The part holds a glass syringe upright on a lifting carriage and guides a sprung vial foot. Datum: syringe axis; x right, y back, heights as on the sampler.

The barrel is 8 mm thick, from z 132 to a flange whose underside is at z 214. Two separate clamp blocks, 13.9 wide and 10 deep, flank it from the front, from y -5 to 5. Each is held by an M3 × 16 thumb screw at x ±11, z 187, and must line up with the barrel. Behind, an arm with its face at y 20, from z 202 to 216, has M3 threads at x ±5, z 208.

The foot hangs on two 3 mm rods at x -12 and x -4, y 15, and rises 50 mm. The short rod ends at z 146 when down. The long one carries a collar, 7 × 5 mm, that stops the foot at z 146, and above it a 4.8 mm spring that runs on up past the part. The spring pushes with up to 10 N. Solvent drips occur. 200 a year.

The syringe bed and the rod guides must be parallel, so both are cut from one block of 6061-T6, 36 × 16 × 78.9 mm over its rib, milled from behind and then from the front. The rod guides are drilled from below and the spring's hole from above, with the block set true to the rib's face and flank.

In front a rib 8 mm wide and 1 mm high carries the barrel along its length. Its flanks line up the clamp blocks. The top ends at z 213.9, 0.1 mm under the glass flange.

Behind the left half a pocket runs from z 146 to 202. Collar and stroke need 55 mm, and the pocket gives 56. The ledge under it is 11 mm high, which guides both rods in 3.2 mm holes and stops the collar. A 5.5 mm hole in the top lets the spring through. The right half stays solid for stiffness. The left clamp screw's thread opens into the pocket: an M3 × 16 ends flush with the pocket's wall, 0.5 mm short of the passing collar, so no longer screw may go in.

The screws into the arm are counterbored from the front, partly into the rib's flanks, and the clamp blocks and the barrel cover them. Black anodising protects the aluminium from drips.

CAD program (CadQuery, mm):

```python
"""Syringe holder. The barrel lies on a rib, whose flanks line the clamp blocks up; the foot's rods run in the ledge under the pocket."""

import cadquery as cq

M3 = 3
CLEAR_M3 = 3.4
PITCH = {M3: 0.5}
COUNTERBORE_D, COUNTERBORE_H = 6, 3.3  # for M3 cap screws

CARRIAGE_Z = (202, 338)
SYRINGE_D = 8
SYRINGE_Z = (132, 216)
SYRINGE_FLANGE = (14, 2)
HOLDER_HALF, HOLDER_Y, HOLDER_BOTTOM, HOLDER_TOP = 18, (5, 20), 135, SYRINGE_Z[1] - SYRINGE_FLANGE[1] - 0.1
POCKET_X, POCKET_Y, POCKET_Z = 2, 11, (146, CARRIAGE_Z[0])  # behind the holder's left half, for the foot's rods, collar and spring
HOLDER_Z = 209
BED_SCREWS = [(x, HOLDER_Z - 1) for x in (-5, 5)]  # under the clamp blocks
JAW_X = 11
JAW_FACE = -5
JAW_KNOB_Z = 187
JAW_KNOBS = [(x, JAW_KNOB_Z) for x in (-JAW_X, JAW_X)]
ROD_D = 3
LONG_ROD = (-12, 15)
SHORT_ROD = (-4, 15)
SPRING_D = 4.8


def across_y(y):
    """The XZ workplane at y; holes run from it towards the back."""
    return cq.Workplane("XZ", origin=(0, y, 0))


def block(x0, x1, y0, y1, z0, z1):
    return cq.Workplane("XY", origin=(x0, y0, z0)).box(x1 - x0, y1 - y0, z1 - z0, centered=False)


(face, back), r = HOLDER_Y, SYRINGE_D / 2
pocket = block(-2 * HOLDER_HALF, POCKET_X, POCKET_Y, back, *POCKET_Z).edges("|Y").fillet(4.2)
thread_depth = JAW_FACE + 17 - face

holder = (
    block(-HOLDER_HALF, HOLDER_HALF, face, back, HOLDER_BOTTOM, HOLDER_TOP)
    .union(block(-r, r, r, face, HOLDER_BOTTOM, HOLDER_TOP))
    .cut(pocket)
    .copyWorkplane(cq.Workplane("XY", origin=(0, 0, HOLDER_BOTTOM)))
    .pushPoints([LONG_ROD, SHORT_ROD])
    .circle((ROD_D + 0.2) / 2)
    .cutBlind(POCKET_Z[0] + 1 - HOLDER_BOTTOM)
    .copyWorkplane(cq.Workplane("XY", origin=(0, 0, POCKET_Z[1])))
    .pushPoints([LONG_ROD])
    .circle((SPRING_D + 0.7) / 2)
    .cutBlind(HOLDER_TOP - POCKET_Z[1])
    .copyWorkplane(across_y(face - 1))
    .pushPoints(BED_SCREWS)
    .cboreHole(CLEAR_M3, COUNTERBORE_D, COUNTERBORE_H + 1)
)

# Blind threads; the drill goes three pitches further.
holder = (
    holder.copyWorkplane(across_y(face))
    .pushPoints(JAW_KNOBS)
    .hole(M3, thread_depth)
    .copyWorkplane(across_y(face))
    .pushPoints(JAW_KNOBS)
    .hole(M3 - PITCH[M3], thread_depth + 3 * PITCH[M3])
)

result = holder
```
